This is the middle section of a closed 40 x 20 mm servo case, with covers meeting it 3.2 and 30.3 mm above the servo's bottom face, which is the datum for heights; x runs from the case's middle. It must hold a motor 17 mm across, shaft up at x = 9.55, with its front at 22.3 and its pinion, 3.84 mm across, ending at 25.9; a fixed 1.5 mm gear shaft above that pinion, inside a hollow gear of 7.6 mm bore; the 6 mm bore of an output bearing at x = -10, from 25.9 to 28.4, with a 3.5 mm sensor shaft rising through it; and it must clear a 14.7 mm wheel at x = 0.85, lowered in from above to 24.6. It bolts to a plate at 26.3 by four screws on 48.5 x 10 mm, bears 4.6 N m of output torque and 600 N at the bearing, takes 4.5 W from the motor, and is needed 3,000 times a year.

Heat and bearing seats both call for metal, and mass for a light one: 6061-T6, milled from both ends and black anodised. A deck divides the two rooms, 2 mm thick over the motor, whose 17 mm bore takes its heat. Six grooves, 0.4 mm deep, round each end add surface.

A 6.8 mm tower rises from the deck. Its 4.2 mm room clears the pinion, and a 2.6 mm deep hole above it holds the fixed shaft. The tower is cut back to 0.15 mm from the 14.7 mm wheel, which otherwise could not drop in.

The bearing slides on a 5.99 mm post, bored 3.8 mm for the sensor's shaft. Below the bearing it widens to 7.2 mm. With 600 N at mid-bearing, 2.85 mm above the deck, its foot bends at about 600 x 2.85 / 33.8 = 51 MPa.

The tabs are 2.5 mm thick and blend into the sides. Their 4.5 mm holes open outward through 2.8 mm slots.

The part in CadQuery (millimetres):

```python
"""Middle case."""

import math
import cadquery as cq

LENGTH, WIDTH, HEIGHT, CORNER = 40, 20, 37, 2.25
LOW_SEAM, TOP_SEAM = 3.2, 30.3
SCREW_X, SCREW_Y, MID_SCREW_X = LENGTH / 2 - CORNER, WIDTH / 2 - CORNER, -3
RECESS_DEPTH = 1.7
GROOVES, GROOVE_Z, GROOVE_PITCH, GROOVE_W, GROOVE_DEPTH = 6, 7.6, 3.15, 1.6, 0.4
GROOVE_LONG, GROOVE_SHORT, GROOVE_END_R = 15.4, 5.4, 4
TAB_Z, TAB_T, TAB_SPAN, TAB_W, TAB_R, TAB_BLEND_X, TAB_BLEND_R = 26.3, 2.5, 54.6, 18.6, 2, 22, 15
MOUNT_X, MOUNT_Y, MOUNT_D, MOUNT_SLOT = 48.5, 10, 4.5, 2.8  # standard-size servo bay
LIP = 0.5
SPIGOT_FIT = 0.5
GLAND_W = 0.38
GLAND_H = 0.7
LOW_LEDGE, TOP_LEDGE = LOW_SEAM - GLAND_H, TOP_SEAM - SPIGOT_FIT - GLAND_H
LEAD_IN, SMALL_LEAD_IN = 0.3, 0.15
STAGES = [(0.3, 10, 48), (0.3, 13, 45), (0.4, 9, 34), (0.5, 10, 33)]  # modules of the stock hobs
PINION_SHIFTS = [0.5, 0.7, 0.55, 0.6]
PRESSURE_ANGLE = 25
CENTRES = [8.7, 8.7, 8.7, 10.85]  # each wheel is shifted to suit
OUTPUT_X = -10
CENTRE_X = OUTPUT_X + CENTRES[3]
MOTOR_X = CENTRE_X + CENTRES[0]
FLOAT = 0.05
GEAR_EDGE = 0.1
FAR_BORE = 1.5
BUSH_D = 4
BUSH_FLANGE_T = 0.2
BUSH_SEAT = 1.6
SHIM_T = 0.3
DECK = 24.3
WHEEL_Z = {1: 24.6, 2: 25.8, 3: 32, 4: 27.25}
HAT_H = 5.9
HAT_TOP = 1.8
PINION_Z = {1: DECK + BUSH_FLANGE_T + FLOAT, 2: WHEEL_Z[2] + HAT_H - HAT_TOP - FLOAT, 3: WHEEL_Z[4] - FLOAT}
GEAR_ROOM_W, GEAR_GAP, MID_BOSS_BLEND, MID_SCREW_WAY = 17.7, 0.15, 1.6, 2.4
TOWER_D, TOWER_TOP, TOWER_SEAT = 6.8, PINION_Z[2] - 2 * FLOAT - SHIM_T, 2.6
PINION_ROOM_D, PINION_ROOM_TOP = 4.2, 26.3
POST_SHOULDER_D, POST_BORE = 7.2, 3.8
BAY_L, BAY_W, BAY_R, PILLAR_R = 37, 17.2, 2.2, 1.9
BOARD_LEDGE, LEDGE_X, LEDGE_Y, LEDGE_R, SENSOR_SEAT, MOTOR_SEAT = 10.5, -5, 4.6, 1, 21.5, 22.3
PILOT_HOLE, PILOT_DEPTH = 5.1, 1.2
BEARING_BORE = 6
BEARING_W = 2.5
JOURNAL_D = BEARING_BORE - 0.01
LOW_BEARING_Z = 25.9
MOTOR_D = 17
MOTOR_HOLES = 12
SENSOR_HOLES = 13.4
BOARD_T = 1
BOARD_SCREWS = [(0, -6.3), (0, 6.3)]
NECK_W = 7.4
NECK_H = 2.8
THREAD = {1.6: (0.35, 1.25, 1.8), 2: (0.4, 1.6, 2.1), 3: (0.5, 2.5, 3.4)}
CASE_SCREW = 2
BOTTOM_SCREW_L, CORNER_SCREW_L, MID_SCREW_L, SMALL_SCREW, SMALL_SCREW_L = 6, 10, 14, 1.6, 4
THREAD_SPARE, DRILL_SPARE = 0.8, 3  # thread beyond the tip in mm, drill beyond the thread in pitches
CORNER_SCREWS = [(sx * SCREW_X, sy * SCREW_Y) for sx, sy in ((-1, -1), (1, -1), (1, 1), (-1, 1))]
MID_SCREWS = [(MID_SCREW_X, -SCREW_Y), (MID_SCREW_X, SCREW_Y)]
MOTOR_SCREWS = [(MOTOR_X, -MOTOR_HOLES / 2), (MOTOR_X, MOTOR_HOLES / 2)]
SENSOR_SCREWS = [(OUTPUT_X, -SENSOR_HOLES / 2), (OUTPUT_X, SENSOR_HOLES / 2)]
MOUNT_HOLES = [(sx * MOUNT_X / 2, sy * MOUNT_Y / 2) for sx, sy in ((-1, 1), (-1, -1), (1, -1), (1, 1))]
TOP_SEAT = HEIGHT - RECESS_DEPTH
BOTTOM_THREADS = (CORNER_SCREWS, CASE_SCREW, LOW_LEDGE, RECESS_DEPTH + BOTTOM_SCREW_L + THREAD_SPARE)
BOARD_THREADS = (BOARD_SCREWS, SMALL_SCREW, BOARD_LEDGE, BOARD_LEDGE - BOARD_T + SMALL_SCREW_L + THREAD_SPARE)
CORNER_THREADS = (CORNER_SCREWS, CASE_SCREW, TOP_LEDGE, TOP_SEAT - CORNER_SCREW_L - THREAD_SPARE)
MID_THREADS = (MID_SCREWS, CASE_SCREW, DECK, TOP_SEAT - MID_SCREW_L - THREAD_SPARE)


def layer(sketch, bottom, top):
    """The sketch, extruded between two heights."""
    return cq.Workplane(origin=(0, 0, bottom)).placeSketch(sketch).extrude(top - bottom)


def turned(*profile):
    """A body of revolution about Z through (diameter, height) points."""
    return cq.Workplane("XZ").polyline([(d / 2, z) for d, z in profile]).close().revolve(360, (0, 0), (0, 1))


def bore(d, mouth, floor, lead_in=0.0):
    """The room of a flat-bottomed hole, with a chamfer at its mouth."""
    way = math.copysign(1, floor - mouth)
    rim = [(d + 2 * lead_in, mouth), (d, mouth + way * lead_in)] if lead_in else [(d, mouth)]
    return turned((0, mouth), *rim, (d, floor), (0, floor))


def drill_depth(size, mouth, end):
    """The height of the drill's point under a blind thread."""
    pitch, core, _ = THREAD[size]
    return end + math.copysign(DRILL_SPARE * pitch + core / 2 / math.tan(math.radians(70)), end - mouth)


def blind_thread(size, mouth, end):
    pitch, core, _ = THREAD[size]
    full = end + math.copysign(DRILL_SPARE * pitch, end - mouth)
    return turned((0, mouth), (size, mouth), (size, end), (core, end), (core, full), (0, drill_depth(size, mouth, end)))


def outline(inset=0.0):
    """The case seen along the output axis."""
    return cq.Sketch().rect(LENGTH - 2 * inset, WIDTH - 2 * inset).vertices().fillet(CORNER - inset).reset()


def wheel_shift(stage):
    """The shift with which a wheel meshes at its centre distance."""
    module, pinion, wheel = STAGES[stage - 1]
    angle, teeth = math.radians(PRESSURE_ANGLE), (pinion + wheel) / 2
    working = math.acos(module * teeth * math.cos(angle) / CENTRES[stage - 1])
    return round((math.tan(working) - working - math.tan(angle) + angle) * teeth / math.tan(angle) - PINION_SHIFTS[stage - 1], 3)


def wheel_tip(stage):
    module, _, teeth = STAGES[stage - 1]
    return round(module * (teeth + 2 + 2 * wheel_shift(stage)), 2)


def tab_outline():
    side = [(TAB_SPAN / 2, TAB_W / 2), (TAB_BLEND_X, TAB_W / 2), (SCREW_X, WIDTH / 2)]
    side += [(-x, y) for x, y in reversed(side)]
    return (
        cq.Sketch()
        .polygon([*side, *[(-x, -y) for x, y in side], side[0]])
        .vertices(">>X[-2] or >>X[1]")
        .fillet(TAB_BLEND_R)
        .reset()
        .vertices(">X or <X")
        .fillet(TAB_R)
        .reset()
    )


def mount_slots():
    return (
        cq.Sketch()
        .push(MOUNT_HOLES)
        .circle(MOUNT_D / 2)
        .push([(x + math.copysign(MOUNT_D / 2, x), y) for x, y in MOUNT_HOLES])
        .rect(MOUNT_D, MOUNT_SLOT)
        .clean()
        .reset()
    )


GROOVE_RUN_OUT = math.sqrt(GROOVE_DEPTH * (2 * GROOVE_END_R - GROOVE_DEPTH))


def groove():
    """A cooling groove round one end: long on one side, short on the other."""
    x, y, r = LENGTH / 2 - GROOVE_DEPTH, WIDTH / 2 - GROOVE_DEPTH, CORNER - GROOVE_DEPTH
    start, end = (LENGTH / 2 - GROOVE_LONG, -WIDTH / 2), (LENGTH / 2 - GROOVE_SHORT, WIDTH / 2)
    return (
        cq.Workplane()
        .moveTo(*start)
        .radiusArc((start[0] + GROOVE_RUN_OUT, -y), GROOVE_END_R)
        .lineTo(x - r, -y)
        .radiusArc((x, r - y), -r)
        .lineTo(x, y - r)
        .radiusArc((x - r, y), -r)
        .lineTo(end[0] + GROOVE_RUN_OUT, y)
        .radiusArc(end, GROOVE_END_R)
        .lineTo(end[0], WIDTH)
        .lineTo(LENGTH, WIDTH)
        .lineTo(LENGTH, -WIDTH)
        .lineTo(start[0], -WIDTH)
        .close()
        .extrude(GROOVE_W)
    )


def bay():
    """The room under the board, between the four screw pillars."""
    return (
        cq.Sketch()
        .rect(BAY_L, BAY_W)
        .push(CORNER_SCREWS)
        .circle(PILLAR_R, mode="s")
        .clean()
        .reset()
        .vertices()
        .fillet(BAY_R)
        .reset()
    )


def sensor_room():
    """The room over the board, between the two ledges that carry it."""
    return (
        bay()
        .push([(LEDGE_X + LENGTH / 2, side * (LEDGE_Y + WIDTH / 2)) for side in (1, -1)])
        .rect(LENGTH, WIDTH, mode="s")
        .push([(MOTOR_X + LENGTH / 2, 0)])
        .rect(LENGTH, WIDTH, mode="s")
        .clean()
        .reset()
        .vertices()
        .filter(lambda v: math.isclose(v.X, LEDGE_X, abs_tol=1e-4) and abs(v.Y) > LEDGE_Y + 1)
        .fillet(BAY_R)
        .reset()
        .vertices()
        .filter(lambda v: math.isclose(v.X, LEDGE_X, abs_tol=1e-4) and math.isclose(abs(v.Y), LEDGE_Y, abs_tol=1e-4))
        .fillet(LEDGE_R)
        .reset()
    )


def gear_room():
    """The room over the deck, with a boss under each mid screw, cut back for gear 1 and the output wheel."""
    return (
        cq.Sketch()
        .slot(-2 * OUTPUT_X, GEAR_ROOM_W)
        .push(MID_SCREWS)
        .circle(PILLAR_R, mode="s")
        .clean()
        .reset()
        .vertices()
        .filter(lambda v: abs(v.X - MID_SCREW_X) < PILLAR_R and math.isclose(abs(v.Y), GEAR_ROOM_W / 2, abs_tol=1e-4))
        .fillet(MID_BOSS_BLEND)
        .push([(CENTRE_X, 0)])
        .circle(wheel_tip(1) / 2 + GEAR_GAP)
        .push([(OUTPUT_X, 0)])
        .circle(wheel_tip(4) / 2 + GEAR_GAP)
        .clean()
        .reset()
    )


def mid_screw_ways():
    """The mid screws pass their bosses in slots, since a hole would leave a sliver beside gear 1."""
    return (
        cq.Sketch()
        .push([(x, y - math.copysign(PILLAR_R / 2, y)) for x, y in MID_SCREWS])
        .slot(PILLAR_R, MID_SCREW_WAY, angle=90)
        .reset()
    )


def rebate(ledge, seam):
    """The room inside a lip, with a lead-in for the ring."""
    lead_in = (
        cq.Workplane(origin=(0, 0, seam - SMALL_LEAD_IN))
        .placeSketch(outline(LIP))
        .extrude(SMALL_LEAD_IN, taper=-45)
    )
    return layer(outline(LIP), ledge, seam).union(lead_in)


def beside_gear_1(x, d):
    """A round post on the deck, cut back so that gear 1 drops past it."""
    return (
        cq.Sketch()
        .push([(x, 0)])
        .circle(d / 2)
        .push([(CENTRE_X, 0)])
        .circle(wheel_tip(1) / 2 + GEAR_GAP, mode="s")
        .clean()
        .reset()
    )


POST_TOP = LOW_BEARING_Z + BEARING_W - 2 * FLOAT

part = (
    layer(outline(), LOW_SEAM, TOP_SEAM)
    .union(layer(outline(LIP + GLAND_W), LOW_LEDGE, LOW_SEAM))
    .union(layer(tab_outline(), TAB_Z, TAB_Z + TAB_T))
    .cut(layer(mount_slots(), TAB_Z, TAB_Z + TAB_T))
)
cut = groove()
for k in range(GROOVES):
    for turn in (0, 180):
        part = part.cut(cut.rotate((0, 0, 0), (0, 0, 1), turn).translate((0, 0, GROOVE_Z + k * GROOVE_PITCH)))

# gear deck, with the tower over the motor pinion and the post for the lower bearing
journal = turned(
    (0, LOW_BEARING_Z),
    (JOURNAL_D, LOW_BEARING_Z),
    (JOURNAL_D, POST_TOP - LEAD_IN),
    (JOURNAL_D - 2 * LEAD_IN, POST_TOP),
    (0, POST_TOP),
)
part = (
    part.cut(rebate(TOP_LEDGE, TOP_SEAM))
    .cut(layer(gear_room(), DECK, TOP_LEDGE))
    .union(layer(beside_gear_1(MOTOR_X, TOWER_D), DECK, TOWER_TOP))
    .union(layer(beside_gear_1(OUTPUT_X, POST_SHOULDER_D), DECK, LOW_BEARING_Z))
    .union(journal.translate((OUTPUT_X, 0, 0)))
    .cut(bore(BUSH_D, DECK, DECK - BUSH_SEAT, SMALL_LEAD_IN).translate((CENTRE_X, 0, 0)))
)

# rooms for board, sensor and motor
part = (
    part.cut(layer(bay(), LOW_LEDGE, BOARD_LEDGE))
    .cut(layer(sensor_room(), BOARD_LEDGE, SENSOR_SEAT))
    .cut(bore(MOTOR_D, BOARD_LEDGE, MOTOR_SEAT).translate((MOTOR_X, 0, 0)))
    .cut(bore(PILOT_HOLE, MOTOR_SEAT, MOTOR_SEAT + PILOT_DEPTH).translate((MOTOR_X, 0, 0)))
    .cut(bore(PINION_ROOM_D, MOTOR_SEAT, PINION_ROOM_TOP).translate((MOTOR_X, 0, 0)))
    .cut(bore(FAR_BORE, TOWER_TOP, TOWER_TOP - TOWER_SEAT, GEAR_EDGE).translate((MOTOR_X, 0, 0)))
    .cut(bore(PILOT_HOLE, SENSOR_SEAT, SENSOR_SEAT + PILOT_DEPTH).translate((OUTPUT_X, 0, 0)))
    .cut(bore(POST_BORE, SENSOR_SEAT, POST_TOP).translate((OUTPUT_X, 0, 0)))
)

# notch for the grommet
part = part.cut(
    cq.Workplane(origin=(-LENGTH / 2, 0, LOW_LEDGE))
    .box(2 * (LENGTH - BAY_L), NECK_W, GLAND_H + NECK_H, centered=(True, True, False))
)

# screw holes
for places, size, mouth, end in (BOTTOM_THREADS, BOARD_THREADS, CORNER_THREADS, MID_THREADS):
    for x, y in places:
        part = part.cut(blind_thread(size, mouth, end).translate((x, y, 0)))
part = part.cut(layer(mid_screw_ways(), DECK, TOP_LEDGE))
for x, y in SENSOR_SCREWS:
    part = part.cut(bore(SMALL_SCREW, SENSOR_SEAT, DECK).translate((x, y, 0)))
for x, y in MOTOR_SCREWS:
    part = part.cut(bore(THREAD[SMALL_SCREW][2], MOTOR_SEAT, DECK).translate((x, y, 0)))

result = part
```
